Between a wiper motor's crank and the left wiper's lever runs a push rod, 301.2 mm from ball centre to ball centre. Its plastic end sockets are ready: each has a shoulder 15 mm from its ball's centre and beyond it a round tongue, 10 mm across and 24 mm long, with four round-bottomed grooves, 2.6 mm wide and 0.6 mm deep, 5 mm apart, the first 5 mm from the shoulder. The rod carries 530 N in a normal stall and up to 2.3 kN, pushing or pulling, in damp and salt. The same module has a second rod, 409 mm between balls, and the shop wants one stock for both. 30,000 a year.

A rod that is pushed as well as pulled must not buckle, and tube does that with the least metal. The 409 mm rod sets the stock: 12 x 0.8 mm steel tube has I = 444 mm⁴ and buckles at 5.5 kN over that length. Over 301 mm Euler's formula gives 10 kN, but the 28.1 mm² of S235 yields first, at 6.6 kN, so the short rod holds no more than that. At 2.3 kN the plain tube sees 82 MPa, so S235 is enough.

The rod is sawn to 271.2 mm from plated tube, which leaves 15 mm to each ball's centre. Its ends are closed down to 11.6 mm outside, so that they hug the 10 mm tongues. Four ring crimps at each end then press the wall about 0.6 mm into the grooves. Full rings share the pull round the whole tongue and need no drilled hole, and their round bottoms spare the plastic a sharp notch.

The part in OpenSCAD (millimetres):

```openscad
// Short rod.

$fn = 96;

// The left side of the module
HAND = -1;
KNEE = -180;
BEND = 8;
REACH = 162;
LEVER = 74;
PARK = 45;

TUBE_Z = 71;
PLATE_TOP = -8;
MOTOR_AT = [-45, -89];
BARREL_LOW = -30;
THRUST_T = 1;
LEVER_T = 4;
LEVER_LOW = BARREL_LOW - THRUST_T - LEVER_T;
CRANK_R = 47;
CRANK_T = 6;
CRANK_TOP = -6;
CRANK_STEP = 8.5;
BALL_H = 11;
SOCKET_NECK = 15;
ROD_D = 12;
ROD_WALL = 0.8;
ROD_END_D = 11.6;
TONGUE_L = 24;
CRIMPS = 4;
CRIMP_PITCH = 5;
CRIMP_W = 2.6;
CRIMP_DEPTH = 0.8;
CRIMP_R = 1.2;
END_R = 0.3;
ARC_STEPS = 12;

// A point on the wiper pivot's axis, at the height of the module's frame tube (not this rod).
pivot = [KNEE + HAND * REACH * cos(BEND), -REACH * sin(BEND), TUBE_Z];

// The centres of the rod's two balls: on the crank and on the lever.
crank_ball = [
    MOTOR_AT.x - CRANK_R,
    MOTOR_AT.y,
    TUBE_Z + PLATE_TOP + CRANK_TOP - CRANK_STEP - CRANK_T - BALL_H
];
lever_ball = pivot + [
    LEVER * cos(270 - PARK),
    LEVER * sin(270 - PARK),
    LEVER_LOW - BALL_H
];

length = norm(lever_ball - crank_ball) - 2 * SOCKET_NECK;

function reversed(points) = [for (i = [len(points) - 1 : -1 : 0]) points[i]];

// One ring crimp (r, z) with a rounded bottom.
function crimp(r, z) =
    let (
        slope = atan2(CRIMP_DEPTH, CRIMP_W / 2),
        centre = r - CRIMP_DEPTH + CRIMP_R / cos(slope)
    )
    [
        [r, z - CRIMP_W / 2],
        for (i = [0 : ARC_STEPS])
            let (t = slope * (2 * i / ARC_STEPS - 1))
            [centre - CRIMP_R * cos(t), z + CRIMP_R * sin(t)],
        [r, z + CRIMP_W / 2]
    ];

// Corners (r, z) of the ring crimps, from a rod's end inward.
function crimp_line(r) =
    [for (k = [1 : CRIMPS]) each crimp(r, k * CRIMP_PITCH)];

// The rounded edge of a rod's end; out is 1 on the outer skin, -1 in the bore.
function end_round(r, out) = [
    for (i = [0 : ARC_STEPS])
        let (t = 90 * i / ARC_STEPS)
        [r - out * END_R * (1 - sin(t)), END_R * (1 - cos(t))]
];

function skin(under, out) =
    let (
        end_r = ROD_END_D / 2 - under,
        r = ROD_D / 2 - under,
        half = concat(
            end_round(end_r, out),
            crimp_line(end_r),
            [[end_r, TONGUE_L + 1], [r, TONGUE_L + 4]]
        )
    )
    concat(half, [for (p = reversed(half)) [p.x, length - p.y]]);

module profile() {
    polygon(concat(skin(0, 1), reversed(skin(ROD_WALL, -1))));
}

rotate_extrude() profile();
```
